All drivers, relays and boards of a cleaning robot, 5 kg in all, are wired on this plate at the bench and lowered in as one; 100 a year. It lies on a steel deck over an opening of 480 × 230 mm centred at (315,0), held by M5 screws at (62,±166) and (568,±166). Units fasten from above with M4 screws at (110,±82), (75,125), (169,125), (193,95), (387,95), (188,-15), (242,-15), (295,-62), (295,22), (365,-59), (365,15), (440,-59), (440,15), (428,-115), (562,-115), (525,-62), (525,6), (180,-110) and (390,-110), and an earth lug at (415,50). Press-in spacers with 4.2 mm shanks carry two boards: 92 × 62 mm about (490,58) and 72 × 38 mm about (490,132). The motor drivers shed heat into it, and it must conduct to earth.

Every unit is screwed on from above, and once the plate is in place nobody can hold a nut below it. So the plate itself must take the threads. At 6 mm it gives M4 one and a half diameters.

I choose aluminium 6061-T6, laser cut, then drilled and tapped. It spreads the drivers' heat, and left bare it makes contact with the earth lug. In steel the same plate would weigh almost three times its 3 kg.

The outline is 530 × 350 mm with 6 mm corners. It overlaps the opening by 25 mm at the ends and 60 mm at the sides, so it closes the hole and rests on the deck all round. There are 21 tapped holes and eight of 4.2 mm for the spacers. The four fixing holes are 6.5 mm for M5, to take up the scatter of threads in a welded deck.

The part in CadQuery (millimetres):

```python
"""Electronics plate."""

import math

import cadquery as cq

CLEAR = {3: 3.4, 4: 4.5, 5: 5.5, 6: 6.6, 8: 9}  # ISO 273, medium
FRAME_EARTH_AT = (415, 50)
PANEL_X, PANEL_SIZE, PANEL_T, PANEL_SCREWS = 315, (530, 350), 6, (506, 332)
UNITS = {  # x, y, turn, length, width, height
    "servo driver": (110, 0, 90, 150, 97, 32), "wireless client": (122, 125, 0, 80, 50, 24), "computer": (290, 95, 0, 180, 125, 60),
    "inertial unit": (215, -15, 0, 40, 40, 20), "precharge": (295, -20, 90, 70, 40, 25),
    "wheel contactor": (365, -22, 90, 60, 56, 66), "fan contactor": (440, -22, 90, 60, 56, 66),
    "suction driver": (495, -115, 0, 120, 80, 40), "charge diode": (525, -28, 90, 54, 36, 25)}
UNIT_EAR = 7
DIN_X = 285
DIN_Y = -110
DIN_L = 230
BOARD_EDGE = 4
IO_AT, IO_SIZE, CONVERTER_AT, CONVERTER_SIZE = (490, 58), (100, 70), (490, 132), (80, 46)
SIDES = (-1, 1)


def grid(dx, dy, x=0, y=0):
    """The four corners of a hole pattern."""
    return [(x + i * dx / 2, y + k * dy / 2) for i in SIDES for k in SIDES]


def board_holes(size, at=(0, 0)):
    return grid(size[0] - 2 * BOARD_EDGE, size[1] - 2 * BOARD_EDGE, *at)


def unit_screws(x, y, turn, length):
    reach, angle = length / 2 + UNIT_EAR, math.radians(turn)
    return [(x + s * reach * math.cos(angle), y + s * reach * math.sin(angle)) for s in SIDES]


UNIT_SCREWS = [spot for unit in UNITS.values() for spot in unit_screws(*unit[:4])]
DIN_SCREWS = [(DIN_X + s * (DIN_L / 2 - 10), DIN_Y) for s in SIDES]
STANDOFFS = board_holes(IO_SIZE, IO_AT) + board_holes(CONVERTER_SIZE, CONVERTER_AT)

plate = (
    cq.Workplane("XY", origin=(PANEL_X, 0, 0))
    .box(*PANEL_SIZE, PANEL_T, centered=(True, True, False))
    .edges("|Z").fillet(6)
    .faces(">Z").workplane(origin=(0, 0, 0))
    .pushPoints(grid(*PANEL_SCREWS, PANEL_X)).hole(CLEAR[5] + 1)
    .pushPoints([*UNIT_SCREWS, *DIN_SCREWS, FRAME_EARTH_AT]).hole(4)
    .pushPoints(STANDOFFS).hole(4.2)
)

result = plate
```
